Please design the piece that links a fuse cutout's hinge to its lower wire connector and also stops the fuse holder when it falls open. It works outdoors, carries 100 A, and is needed 100,000 times a year.

Datum: the hinge bolt (3/8 inch) at the hinge's flat seat; x toward the fuse, z up. The seat is the floor of a channel 36.4 mm wide and 3 mm deep, open downward and running along x.

The connector bolts to the rear of your piece, below the hinge. It has a 3/8 inch bolt with a 9.8 mm square neck. Its body is 28 mm wide and reaches 19 mm above the bolt and 21 mm below. A key on it, 8 mm wide, 3.4 mm high and 3 mm deep, sits 17.3 mm below the bolt.

The falling holder arrives at x = −4, z = −62 and pushes backward. We estimate 61 Nm at the hinge's seat.

The fall decides the section here, not the current. A strip 36 x 5 mm sees 61 Nm / 150 mm³ = about 407 MPa at the upper bend. Soft copper would fold. Hard CuCr1Zr begins to yield at about 350 MPa, and the strip bends fully only at about 79 Nm, so a free fall may leave a slight set. I accept that, because the piece still springs and conducts. Beside the hinge bolt's hole, 127 mm² is left, or 0.8 A/mm².

It is pierced and bent in a progressive die, then tinned. The width fills the hinge's channel, which keeps it from turning. The back leans 5° and ends in a toe that reaches forward to meet the holder.

The connector's square hole sits 29 mm down the back, so the body starts just under the bend. A slot of 9 x 4.4 mm takes its key.

CAD program (CadQuery, mm):

```python
"""Terminal strap. Carries the lower connector; it springs when its toe stops the tube's overswing."""

from math import cos, radians, tan
import cadquery as cq

BOLT_HOLE = 10.5
KEY_X = 17.3
KEY_L = 3.4
KEY_W = 8
STRAP_W, STRAP_T, STRAP_R, STRAP_X, STRAP_LEAN, STRAP_BOLT, STRAP_KNEE = 36, 5, 4.5, -26, 5, -29, -59
STRAP_BACK = cq.Plane(cq.Location((STRAP_X, 0, 0), (0, -STRAP_LEAN, 0)))
STRAP_PATH = [(19, -STRAP_T / 2), *[(STRAP_X + STRAP_T / 2 / cos(radians(STRAP_LEAN)) - z * tan(radians(STRAP_LEAN)), z)
                                    for z in (-STRAP_T / 2, STRAP_KNEE)], (-4, -62)]


def strip(path, width, thickness, radius):
    """A strip bent along a middle line, with an inside radius for its bends."""
    middle = cq.Wire.makePolygon([(x, 0, z) for x, z in path]).fillet(radius + thickness / 2)
    x, z = path[0]
    return cq.Workplane("YZ", origin=(x, 0, z)).rect(width, thickness).sweep(middle)


def square_hole(z):
    """For the neck of a connector's carriage bolt."""
    return cq.Workplane(STRAP_BACK).workplane(offset=z).box(3 * STRAP_T, BOLT_HOLE, BOLT_HOLE)


bolt_hole = cq.Workplane("XY").circle(BOLT_HOLE / 2).extrude(-STRAP_T)
key_slot = (
    cq.Workplane(STRAP_BACK)
    .workplane(offset=STRAP_BOLT - KEY_X)
    .box(3 * STRAP_T, KEY_W + 1, KEY_L + 1)
)

result = (
    strip(STRAP_PATH, STRAP_W, STRAP_T, STRAP_R)
    .cut(bolt_hole)
    .cut(square_hole(STRAP_BOLT))
    .cut(key_slot)
)
```
